This part stands on a robot arm's foot plate and carries the bearings of the hollow vertical shaft on which the arm turns. Heights are from the plate's top, angles about the shaft.

- Two 20 × 32 × 7 bearings, undersides at 21 and 40, sleeves between them. Their outer rings must stay put. The shaft's collar, 23.5 across, rests on the upper inner ring.
- Foot plate: four M4 clearance holes, radius 22.5, at 45° and every 90°.
- A motor bracket with a 39.2 hole rests at 34.5; three M3 clearance holes, radius 23, at 72°, 172° and 302°.
- The pulley above has a recess 41 wide, its ceiling at 50.5.
- A socket 33 across must reach the shaft's nut from below.
- Wires, 9 wide and 7 high, leave along the plate at 270°, and slide as the arm turns.
- A 3.5 mm lead circles at height 18, as near as 24 from the axis.

Tilting load 3.3 N m. Dry rooms. 400 a year.

Tilt puts 3.3 / 0.019 = 170 N on each bearing, so alignment matters more than strength. I turn the part from 6061-T6 in two chuckings and put both bearings in one straight 31.992 bore. They go in with retaining compound: a ring may measure only 31.989, and would then creep under a load that turns with the arm.

The lower ring rests on a lip with a 29 opening. A groove of 33.7 × 1.3 above the upper ring takes a circlip, which holds the stack of rings and sleeves. It must be one without lugs, which would foul the shaft's collar. Below the lip the bore widens to 35, which passes the 33 socket.

Outside, a 39 neck centres the bracket and stays 1 clear of the pulley's recess all round. Its wall is 3.5, or 2.65 at the groove. The bracket sits on a 54 shoulder with room for its M3 threads, and the 54 foot takes the M4 threads from below.

Between them the body narrows to 40, because the motor lead would touch a straight 54 cylinder. A window 20 wide and 9 high lets the wires out. Left sharp, its edges would chafe through the insulation of the sliding wires, most of all at the sides, which meet the outside at only 68°. So they are rounded to 1, inside and out. The window's upper corners have a radius of 3, which lets this rounding run round them unbroken.

The model, in build123d:

```python
"""Pedestal. Z = 0 is the foot plate's underside, so heights here are 4 more than from the plate's top."""

import math
from build123d import *

def polar(r, degrees, about=(0, 0)):
    return about[0] + r * math.cos(math.radians(degrees)), about[1] + r * math.sin(math.radians(degrees))


def seat(bearing):
    return bearing[1] - SEAT_PRESS


PITCH = {2: 0.4, 2.5: 0.45, 3: 0.5, 4: 0.7, 5: 0.8}  # ISO metric coarse
LEAD = 0.3  # lead-in at seats and shaft ends
B6804 = (20, 32, 7)
SEAT_PRESS = 0.008
FOOT_T = 4
BASE_MOTOR_WAY = 122
PEDESTAL_D, PEDESTAL_NECK, PEDESTAL_ROOM, PEDESTAL_LIP, PEDESTAL_TOP = 54, 39, 35, 29, 53.5
LIP_Z, LOWER_BEARING_Z, UPPER_BEARING_Z = 23.5, 25, 44
CLIP_Z, CLIP_GROOVE, CLIP_W = UPPER_BEARING_Z + B6804[2], 33.7, 1.3  # groove to DIN 472, 32 bore
PEDESTAL_SCREWS, PEDESTAL_THREAD = [polar(22.5, 45 + 90 * k) for k in range(4)], 10
WINDOW_W, WINDOW_H, WAIST_D, WAIST_Z = 20, 9, 40, (17, 29)
WINDOW_CORNER, WINDOW_EDGE = 3, 1  # radii of its upper corners, and of the edges that the wires slide over
BRACKET_Z = 38.5
BRACKET_THREAD = 7
BRACKET_SCREWS = [polar(23, BASE_MOTOR_WAY + a) for a in (50, 180, -50)]


def top(z):
    return Plane.XY.offset(z)


def turned(*profile):
    """A profile of (radius, z) turned about Z."""
    with BuildPart() as part:
        with BuildSketch(Plane.XZ):
            Polygon(*profile, align=None)
        revolve(axis=Axis.Z)
    return part.part


def holes(plane, points, d, depth, lead=0.0, way=-1, pilot=None):
    """Holes from a plane, down or (way=1) up, with a chamfered mouth; pilot: (diameter, depth) of the drilling that runs on."""
    profile = [(0, 0), (d / 2 + lead, 0), *([(d / 2, lead)] if lead else []), (d / 2, depth)]
    if pilot:
        profile += [(pilot[0] / 2, depth), (pilot[0] / 2, pilot[1]), (0, pilot[1] + pilot[0] / 2 * math.tan(math.radians(20)))]
    else:
        profile += [(0, depth)]
    cutter = turned(*((r, way * z) for r, z in profile))
    with Locations(*(plane.location * Pos(*p) for p in points)):
        add(cutter, mode=Mode.SUBTRACT)


def tapped(plane, points, size, depth, way=-1):
    holes(plane, points, size, depth, way=way, pilot=(size - PITCH[size], depth + 2 * PITCH[size]))


room, lip, bore, neck, groove = (d / 2 for d in (PEDESTAL_ROOM, PEDESTAL_LIP, seat(B6804), PEDESTAL_NECK, CLIP_GROOVE))
with BuildPart() as part:
    add(turned((room, FOOT_T), (PEDESTAL_D / 2, FOOT_T), (PEDESTAL_D / 2, WAIST_Z[0]), (WAIST_D / 2, WAIST_Z[0]), (WAIST_D / 2, WAIST_Z[1]),
               (PEDESTAL_D / 2, WAIST_Z[1]), (PEDESTAL_D / 2, BRACKET_Z), (neck, BRACKET_Z), (neck, PEDESTAL_TOP - LEAD),
               (neck - LEAD, PEDESTAL_TOP), (bore + LEAD, PEDESTAL_TOP), (bore, PEDESTAL_TOP - LEAD), (bore, CLIP_Z + CLIP_W), (groove, CLIP_Z + CLIP_W),
               (groove, CLIP_Z), (bore, CLIP_Z), (bore, LOWER_BEARING_Z), (lip, LOWER_BEARING_Z), (lip, LIP_Z), (room, LIP_Z)))
    with BuildSketch(Plane.XZ):
        with Locations((0, FOOT_T + WINDOW_H / 2 - WINDOW_CORNER)):
            RectangleRounded(WINDOW_W, WINDOW_H + 2 * WINDOW_CORNER, WINDOW_CORNER)  # its lower corners lie below the foot
    extrude(amount=PEDESTAL_D, mode=Mode.SUBTRACT)
    rim = [e for e in part.edges().filter_by(Axis.Y, reverse=True)
           if abs(e.center().X) < WINDOW_W / 2 + 1 and 1 < e.center().Z - FOOT_T < WINDOW_H + 1]
    fillet(rim, WINDOW_EDGE)  # inside and out
    tapped(top(FOOT_T), PEDESTAL_SCREWS, 4, PEDESTAL_THREAD, 1)
    tapped(top(BRACKET_Z), BRACKET_SCREWS, 3, BRACKET_THREAD)

result = part.part
```
